Thrusters and a camera on a deep-sea vehicle have round bodies, 120 mm across, which lie in half-round saddles 30 mm wide; this part closes over the body and holds it there. Each saddle ends 0.5 mm short of the body's centre plane and has two M8 threads, 76 mm to either side of the axis. Two such clamps must keep a thruster from sliding under 1 kN along its axis, and crews undo them at sea with hand tools. Thirteen are needed a year, and they live in sea water.

The cap is milled from 6061 plate, 30 mm thick like the saddle is wide, and painted. Thirteen a year don't pay for a die or a mould.

Its inside is a half circle of 60 mm radius that also stops 0.5 mm short of the centre plane. The 1 mm gap to the saddle means that the screws pull on the body before the faces can meet.

At 2.5 kN a screw, cap and saddle each press with 5 kN. With a friction of 0.1 one clamp holds 1 kN and the two hold 2 kN, twice the thrust. The band over the body is 7 mm thick, so the pull alone puts 2,500 / 210 = 12 MPa in it. The screws also pull 12.5 mm outside the band's middle and bend it: with even pressure round the body that adds 2,500 × 12.5 / (30 × 7² / 6) = 128 MPa. Together that is 140 MPa, about half of the 276 MPa at which 6061-T6 yields. At 5 kN a screw it would be 279 MPa and the band could yield, so the screws are tightened to 0.2 × 2.5 kN × 8 mm = 4 N·m and no further.

The ears are 15.5 mm thick and stay stiff beside the thin band. A 6.5 mm fillet joins them to it, about as large as the screw heads leave room for. The 9 mm holes take M8 screws from outside, where a key reaches them.

The part in CadQuery (millimetres):

```python
"""Clamp cap."""

import cadquery as cq

CLEAR = {3: 3.4, 4: 4.5, 5: 5.5, 6: 6.6, 8: 9, 10: 11, 12: 13, 16: 17, 20: 21}  # ISO 273 holes
CAN_D = 120
CLAMP_W = 30
CLAMP_SCREW = 76
CLAMP_EAR = 16
CLAMP_GAP = 1
CLAMP_L = 2 * CLAMP_SCREW + 22

half = cq.Workplane("XY").box(CAN_D, CLAMP_L, CLAMP_W, centered=(False, True, True)).translate((CLAMP_GAP / 2, 0, 0))
bore = cq.Workplane("XY").circle(CAN_D / 2).extrude(CLAMP_W, both=True)
screws = (
    cq.Workplane("YZ")
    .pushPoints([(s * CLAMP_SCREW, 0) for s in (-1, 1)])
    .circle(CLEAR[8] / 2)
    .extrude(2 * CLAMP_EAR)
)

cap = (
    cq.Workplane("XY")
    .circle(CAN_D / 2 + 7)
    .extrude(CLAMP_W / 2, both=True)
    .union(cq.Workplane("XY").box(2 * CLAMP_EAR, CLAMP_L, CLAMP_W))
    .intersect(half, clean=True)
    .edges("|Z")
    .filter(lambda e: abs(e.Center().x - CLAMP_EAR) < 0.01 and abs(e.Center().y) < CLAMP_SCREW)
    .fillet(6.5)
    .cut(bore)
    .cut(screws)
)

result = cap
```
